- Closes the tray side of a serving robot's left upright. 2,000 a year.
- Datum: the robot's middle plane; heights run up the upright, which leans back 8°.
- Steel tube behind it: 50 mm deep, inner face 191 out between heights 379 and 785, and 174 out below 319 and above 845.
- Outer cover: a channel 95 deep, whose lips end 205 out (188 where the tube steps in). Its hollow bosses reach the tube's inner face at 290, 420, 590, 765 and 860, for 3.5 mm tapping screws.
- Tray brackets: 46 wide, 30 high, fixed to the tube and standing level, centred at 242 and 709.
- Trays: edges 165 out at the lower bracket, 182 at the upper.
- Ends: a rubber seal on the base below, its top level and 212 up at the middle of the upright's depth; another cover from 880 up.
- Must come off with the brackets' screws left alone. Food splashes, daily wiping.

The trays leave little room, so the cover stands just behind their edges: its face is 185 mm out, and 168 where the upright steps in, 3 mm clear in both places. It is a moulded ABS channel with 2.5 mm walls, 93 mm deep, with 18 mm corners that wipe clean.

At each of the five bosses a well sinks the screw's head. The well's 2 mm floor sits on the tube, so tightening can't bow the cover.

Two windows let the tray brackets through with under 1 mm all round. They are turned 8° in the cover, because the brackets stand level while the upright leans. The lower end is cut level too, and presses evenly on the seal.

At the open ends the two halves of the mould close on each other along the hollow's flanks. These lean 3.2° there, so the steel doesn't scrape.

CAD program (CadQuery, mm):

```python
"""Inner cover left.

x runs out from the robot's middle plane, z up the upright from the floor.
TOP_Z, TRAY_LEVELS and the heights worked out from them, as in leg_y, are plumb above the floor; ARCH.inverse turns them into the upright's frame.
"""

import math
import cadquery as cq

DRAFT = math.tan(math.radians(1))
SHUT_OFF = math.tan(math.radians(3.2))  # lean of an edge along which the halves of a mould shut on each other
TOP_Z = 208
GUTTER_T = 2
GUTTER_SQUEEZE = 0.3
LEAN, ARCH_Y = 8, -22
ARCH = cq.Location((0, ARCH_Y, 0), (1, 0, 0), -LEAN)
LEG_X, JOG, JOG_L, JOG_LOW, JOG_HIGH = 212, 17, 34, 349, 815
LEG_T = 27
LIP = 7
NECK_X = LEG_X - JOG
SHOULDER_Z = 927
YOKE_SEAM = 880
DARK_WALL, DARK_D, DARK_R = 2.5, 93, 18
TUBE_T = 15
TUBE_X = 198.5
LEG_SCREWS = (290, 420, 590, 765, 860)
NUT_HEAD = 1
TRAY_LEVELS = (280, 742)
TRAY_H = 19
SHELF_T = 6
ARM_W = 46
ARM_H = 30
ARM_BOLT = 15


def leg_y(z):
    """The middle of the arch's depth at height z."""
    return ARCH_Y + z * math.tan(math.radians(LEAN))


def arm_top(level):
    return level - TRAY_H - SHELF_T


def arm_seat(level):
    """x of the tube's inner face at a tray's level."""
    return TUBE_X - TUBE_T / 2 - JOG * (level < JOG_LOW)


def leg_line(x):
    """Corners of a leg's face that stands at x between the two jogs."""
    return [
        (x - JOG, 0, JOG_LOW - JOG_L / 2),
        (x, 0, JOG_LOW + JOG_L / 2),
        (x, 0, JOG_HIGH - JOG_L / 2),
        (x - JOG, 0, JOG_HIGH + JOG_L / 2),
    ]


def arch_prism(inset, half_depth=80):
    """The leg's side of all that lies inside the outer cover, set in from its outer face."""
    front = cq.Wire.makePolygon(
        [(0, 0, 100), (NECK_X, 0, 100), *leg_line(LEG_X), (NECK_X, 0, SHOULDER_Z), (0, 0, SHOULDER_Z)],
        close=True,
    )
    bends = [v for v in front.Vertices() if JOG_LOW - JOG_L < v.Z < JOG_HIGH + JOG_L]
    return (
        cq.Workplane("XZ")
        .newObject([front.fillet2D(30, bends)])
        .toPending()
        .offset2D(-inset)
        .extrude(half_depth, both=True)
    )


def leg_bosses():
    """Places of the cover screws on the tube's inner face."""
    return [cq.Vector(TUBE_X - TUBE_T / 2 - JOG * (not JOG_LOW < z < JOG_HIGH), 0, z) for z in LEG_SCREWS]


def liner_body(wall=0):
    """The dark inside of a leg: one section, carried over both jogs. The flanks of its hollow lean more, as the mould shuts off along them at the open ends."""
    depth, root = 30, DARK_D / 2 - (1 if wall else 0.5)
    slope = SHUT_OFF if wall else 0.8 / depth
    near, far = (root + slope * x - wall * math.hypot(1, slope) for x in (wall, depth + wall))
    section = cq.Wire.makePolygon(
        [(depth + wall, -far, 0), (depth + wall, far, 0), (wall, near, 0), (wall, -near, 0)], close=True
    )
    section = section.fillet2D(DARK_R - wall, cq.Workplane(obj=section).vertices("<X").vals())

    x = LEG_X - LEG_T
    bottom, top = (x - JOG, 0, 190 - wall), (x - JOG, 0, YOKE_SEAM + 5 + wall)
    bend = 8 / math.tan(math.atan2(JOG, JOG_L) / 2)
    path = cq.Wire.makePolygon([bottom, *leg_line(x), top]).fillet(bend)

    faces = [cq.Face.makeFromWires(section.moved(cq.Location(end))) for end in (bottom, top)]
    for edge in path.Edges():
        straight = edge.geomType() == "LINE"
        stations = edge.positions([0, 1] if straight else [0, 0.2, 0.4, 0.6, 0.8, 1])
        band = cq.Solid.makeLoft([section.moved(cq.Location(p)) for p in stations], straight)
        faces += cq.Workplane(obj=band).faces("not |Z").vals()
    return cq.Workplane(obj=cq.Solid.makeSolid(cq.Shell.makeShell(faces)).fix())


def leg_wells(wall):
    height, r = LEG_T - 2 + 0.8 * wall, (7.6 + 1.4 * wall) / 2
    return cq.Compound.makeCompound(
        [
            cq.Solid.makeCone(r + DRAFT * height, r, height, place - cq.Vector(LEG_T, 0, 0), cq.Vector(1, 0, 0))
            for place in leg_bosses()
        ]
    )


def inner_cover():
    room = liner_body(DARK_WALL).cut(leg_wells(DARK_WALL))
    cover = liner_body().cut(room).intersect(arch_prism(LIP + 0.4))

    above = (
        cq.Workplane(cq.Plane((NECK_X - LIP, 0, YOKE_SEAM), (0, 1, 0), (-DRAFT, 0, 1)))
        .rect(300, 300)
        .extrude(30)
    )
    below = (
        cq.Workplane(
            cq.Plane(
                (NECK_X - LIP, 0, TOP_Z + GUTTER_T - GUTTER_SQUEEZE - 0.1), (0, 1, 0), (0.6 * DRAFT, 0, 1)
            )
        )
        .rect(300, 300)
        .extrude(-60)
    )
    cover = cover.cut(above).cut(below.val().moved(ARCH.inverse))

    cover = cover.cut(leg_wells(0))
    for place in leg_bosses():
        cover = cover.cut(cq.Solid.makeCylinder(2, 6, place - cq.Vector(5, 0, 0), cq.Vector(1, 0, 0)))

    opening = cq.Sketch().rect(ARM_W + 1.6, ARM_H + 1.6).vertices().fillet(1.8).reset()
    for level in TRAY_LEVELS:  # window for the tray bracket
        top = arm_top(level)
        window = (
            cq.Workplane("YZ", origin=(arm_seat(level) - NUT_HEAD - 10, leg_y(top - ARM_BOLT), top - ARM_H / 2))
            .placeSketch(opening)
            .extrude(11, taper=1)
        )
        cover = cover.cut(window.val().moved(ARCH.inverse))
    return cover


result = inner_cover()
```
